Six forearms of a delta robot meet at this piece, which carries the turning tool spindle and follows every packet at up to 10 g, about 100 m/s². From the spindle's vertical axis and the plane of the ball centres, three pairs of balls stand 120° apart, each pair 100 mm apart on a line 60 mm from the axis; every ball sits on a stud with 14 mm of M8 thread that seats 14 mm inside its ball centre and carries up to 600 N. The spindle runs in two 7202 B bearings of 15 x 35 x 11 mm, back to back, with their outer faces 17 mm above and below the plane, and 50 pieces a year are needed for a hall with splashes.

Every gram here is accelerated with the packet, so the piece is aluminium 6061-T6, milled from both sides and reduced to what the balls and bearings need: a hub, three webs and three crossbars.

Each crossbar is 72 mm long, so the studs seat 36 mm from its middle. It is 16 mm wide and 14 mm high. Where it meets its 18 mm web, 600 N on a 41 mm lever gives 63 MPa at most, when it pulls across the bar's corners, which leaves room for millions of strokes. The M8 threads run 16 mm into its ends.

The hub is 44 mm in diameter and 34 mm high. Its two press seats are 11 mm deep, and a 12 mm web between them, bored to 30 mm, holds the outer rings apart. Both seats are cut in one set-up, since the bearings would run tight if their axes differed.

The part in build123d (millimetres):

```python
"""Platform."""

import math
from collections import namedtuple
from functools import cache
from build123d import *

Y = Vector(0, 1, 0)
Z = Vector(0, 0, 1)
SIDES = (-1, 1)
UP = (Align.CENTER, Align.CENTER, Align.MIN)
PITCH = {3: 0.5, 4: 0.7, 5: 0.8, 6: 1, 8: 1.25, 10: 1.5, 12: 1.75, 16: 2, 20: 2.5}
ROD_GAP = 100
WRIST_R = 60
STUD_SEAT = 14
STUD_THREAD = 14
BAR_HALF = ROD_GAP / 2 - STUD_SEAT
PLATFORM, PLATFORM_BAR, PLATFORM_WEB, PLATFORM_HUB, HUB_REACH = 14, 16, 18, 44, 17
BEARING_D = 35
BEARING = 11
Bore = namedtuple("Bore", "at along d depth kind pitch through")


def tapped(at, along, d, depth, through=False, pitch=None):
    return Bore(Vector(at), along, d, depth, "tap", pitch or PITCH[d], through)


def cut_holes(holes):
    """Takes a table of holes out of the part in work. A blind thread has three pitches of core hole under it."""
    for kind in dict.fromkeys(h[2:] for h in holes):
        d, depth, _, pitch, through = kind
        with Locations(*(Plane(h.at, z_dir=h.along) for h in holes if h[2:] == kind)):
            Cylinder(d / 2, depth, align=UP, mode=Mode.SUBTRACT)
            if pitch and not through:
                Cylinder(round(d - pitch, 1) / 2, depth + 3 * pitch, align=UP, mode=Mode.SUBTRACT)


def polar(r, angle):
    return r * math.cos(math.radians(angle)), r * math.sin(math.radians(angle))


def outline(corners):
    """A face within corners (x, y); a third number rounds that corner."""
    with BuildSketch(mode=Mode.PRIVATE) as face:
        with BuildLine():
            Polyline(*(c[:2] for c in corners), close=True)
        make_face()
        for x, y, r in (c for c in corners if len(c) > 2):
            fillet(face.vertices().sort_by_distance((x, y, 0))[0], r)
    return face.sketch


def spun(outside, inside=()):
    """The half section of a round piece about Z. Both lists rise, as (r, z); a third number makes an arc up to that point."""
    inside = list(inside) or [(0, outside[0][1]), (0, outside[-1][1])]
    with BuildSketch(Plane.XZ, mode=Mode.PRIVATE) as half:
        with BuildLine():
            for points in (outside, inside, [outside[0], inside[0]], [outside[-1], inside[-1][:2]]):
                for a, b in zip(points, points[1:]):
                    if len(b) > 2:
                        RadiusArc(a[:2], b[:2], -b[2])
                    elif math.dist(a[:2], b) > 1e-6:
                        Line(a[:2], b)
        make_face()
    return half.sketch


def stepped(start, *steps):
    """A profile of plain diameters: each step is (diameter, the z that it reaches)."""
    ends = [start, *(z for _, z in steps)]
    return [(d / 2, z) for (d, _), low, high in zip(steps, ends, ends[1:]) for z in (low, high)]


def chamfered(profile, size=0.5):
    """The same profile with a chamfer at each end; a negative size opens a bore."""
    (r0, z0), (r1, z1) = profile[0], profile[-1]
    return [(r0 - size, z0), (r0, z0 + abs(size)), *profile[1:-1], (r1, z1 - abs(size)), (r1 - size, z1)]


def thrice(points):
    """Points of one arm's sector, repeated for all three."""
    return [(*tuple(Vector(p[:2]).rotate(Axis.Z, 120 * k))[:2], *p[2:]) for k in range(3) for p in points]


PLATFORM_HOLES = [tapped(Vector(WRIST_R, side * BAR_HALF).rotate(Axis.Z, 120 * k), (-side * Y).rotate(Axis.Z, 120 * k), 8, STUD_THREAD + 2) for k in range(3) for side in SIDES]
PLATFORM_BORE, BEARING_SEAT = BEARING_D - 5, BEARING_D - 0.02  # N7


@cache
def make_platform():
    near, far, web = WRIST_R - PLATFORM_BAR / 2, WRIST_R + PLATFORM_BAR / 2, PLATFORM_WEB / 2
    root = (*polar(PLATFORM_HUB / 2 + 1.5, -60), 20)
    with BuildPart() as platform:
        arm = [(near - 14, -web, 20), (near, -web, 8), (near, -BAR_HALF, 1), (far, -BAR_HALF, 1)]
        extrude(Plane.XY.offset(-PLATFORM / 2) * outline(thrice([root] + arm + [(x, -y, *r) for x, y, *r in arm[::-1]])), PLATFORM, dir=Z)
        Cylinder(PLATFORM_HUB / 2, 2 * HUB_REACH)
        seats = stepped(-HUB_REACH, (BEARING_SEAT, BEARING - HUB_REACH), (PLATFORM_BORE, HUB_REACH - BEARING), (BEARING_SEAT, HUB_REACH))
        revolve(spun(chamfered(seats, -0.5)), Axis.Z, mode=Mode.SUBTRACT)
        cut_holes(PLATFORM_HOLES)
    return platform.part


result = make_platform()
```
